The pelvis of a 700 mm humanoid figure joins two hanging legs of 1.2 kg each to the torso. With z 0 at the face where the hip yokes press from below and y pointing back from the hip axis, each yoke takes four M3 screws at x ±35 and ±47, y −2 and 32; the torso's back plate ends at y 40.5 with M3 threads at x ±8 and ±42, z 19, and the chest's front sheet lies at y −20 with M3 screws from the front at x ±48, z 66. An 84 mm wide service opening above z 63 must stay free, and leads to the legs pass down between the yokes. A foot that meets an obstacle pushes one yoke up with 55 N; 20 are made a year.

Three faces have to be joined: a floor for the legs, a back and a front. One U of 2 mm 5052 sheet gives all three with two bends and no welds; this alloy bends without cracking on a 2 mm radius.

The part is 106 mm wide. Its floor is 62.5 mm deep, so the rear flange lies behind the back plate and the front flange behind the chest's sheet. Tied at both, the floor can't tip when one leg pushes up.

The rear flange is 29 mm high, enough for its row of four screws. The front one rises to 71 mm, where an 84 mm notch leaves two tabs, 11 mm wide, for the upper screws. Holes of 4.2 mm in tabs and floor take clinch nuts, as 2 mm sheet is too thin for good M3 threads.

A 42 × 22 mm opening in the floor passes the leads with their plugs. The front also has two windows and two slits. The short flange is bent first.

CAD program (CadQuery, mm):

```python
"""Waist. Heights count from the figure's soles: the brief's z 0, the floor's underside, is z 385 here."""

import cadquery as cq

SMALL = dict(name="Arm", w=32, l=50, t=32, nose=11.5, span=40, screw=2, horn_count=4, tail_holes=(14, 20), corner=4, peak=1.8, rpm=97)
ARM_TAIL = SMALL["l"] - SMALL["nose"]
T = 2
ANKLE_Z = 55
HIP_Z = 342
LEG_X = 41
FOOT = (68, 108, 9)
FOOT_AT = (10, 15)
SOLE_T = 3  # soft rubber under each foot
YOKE_SCREWS = (12, 34)
WAIST_W, WAIST_FRONT, WAIST_TOP, WAIST_LAP, WAIST_WINDOW, WAIST_WINDOW_Z, WAIST_SLIT_X = 106, -20, 456, 414, (29, 13), (410, 434), 27
APRON_SCREWS = (96, 451)
BACK_SCREWS = [(x, 404) for x in (-42, -8, 8, 42)]
CHEST_WAY = (84, 448, 504)
YOKE_H = ANKLE_Z - FOOT[2] - SOLE_T
WAIST_Z = HIP_Z + YOKE_H
CLEAR = {2: 2.4, 2.5: 2.9, 3: 3.4, 4: 4.5, 5: 5.5, 8: 9}  # clearance holes
CLINCH_D = 4.2


def grid(dx, dy, at=(0, 0)):
    return sorted({(at[0] + i * dx / 2, at[1] + j * dy / 2) for i in (-1, 1) for j in (-1, 1)})


def front_boxes(points, w, h, r):
    """Rounded cutters that reach forward from y 0 through the front wall."""
    return cq.Workplane("XZ").pushPoints(points).rect(w, h).extrude(50).edges("|Y").fillet(r)


def hip_screws():
    return [q for side in (1, -1) for q in grid(*YOKE_SCREWS, (side * LEG_X, FOOT_AT[1]))]


def hatch_screws(*heights):
    return [q for z in heights for q in grid(APRON_SCREWS[0], 0, (0, z))]


def chest_way(low, high):
    return front_boxes([(0, (low + high) / 2)], CHEST_WAY[0], high - low, 3)


back = ARM_TAIL + 2 * T

# the bent sheet: outside radius 2 * T, inside radius T
p = (
    cq.Workplane("YZ")
    .moveTo(WAIST_FRONT, WAIST_TOP)
    .lineTo(WAIST_FRONT, WAIST_Z + 2 * T)
    .tangentArcPoint((WAIST_FRONT + 2 * T, WAIST_Z), relative=False)
    .lineTo(back - 2 * T, WAIST_Z)
    .tangentArcPoint((back, WAIST_Z + 2 * T), relative=False)
    .lineTo(back, WAIST_LAP)
    .lineTo(back - T, WAIST_LAP)
    .lineTo(back - T, WAIST_Z + 2 * T)
    .tangentArcPoint((back - 2 * T, WAIST_Z + T), relative=False)
    .lineTo(WAIST_FRONT + 2 * T, WAIST_Z + T)
    .tangentArcPoint((WAIST_FRONT + T, WAIST_Z + 2 * T), relative=False)
    .lineTo(WAIST_FRONT + T, WAIST_TOP)
    .close()
    .extrude(WAIST_W / 2, both=True)
)

# front wall
p = p.cut(front_boxes([(0, z) for z in WAIST_WINDOW_Z], *WAIST_WINDOW, 1.5))
p = p.cut(front_boxes(grid(2 * WAIST_SLIT_X, 0, (0, 421)), 3, 46, 1.4))
p = p.cut(chest_way(CHEST_WAY[1], CHEST_WAY[2]))
p = p.cut(cq.Workplane("XZ").pushPoints(hatch_screws(APRON_SCREWS[1])).circle(CLINCH_D / 2).extrude(50))

# back wall
p = p.cut(cq.Workplane("XZ").pushPoints(BACK_SCREWS).circle(CLEAR[3] / 2).extrude(-100))

# floor
floor = cq.Workplane("XY", origin=(0, 0, WAIST_Z - T))
p = p.cut(floor.pushPoints(hip_screws()).circle(CLINCH_D / 2).extrude(3 * T))
p = p.cut(floor.center(0, 20).rect(42, 22).extrude(3 * T).edges("|Z").fillet(5))  # passes the plugs of the legs' leads

result = p
```
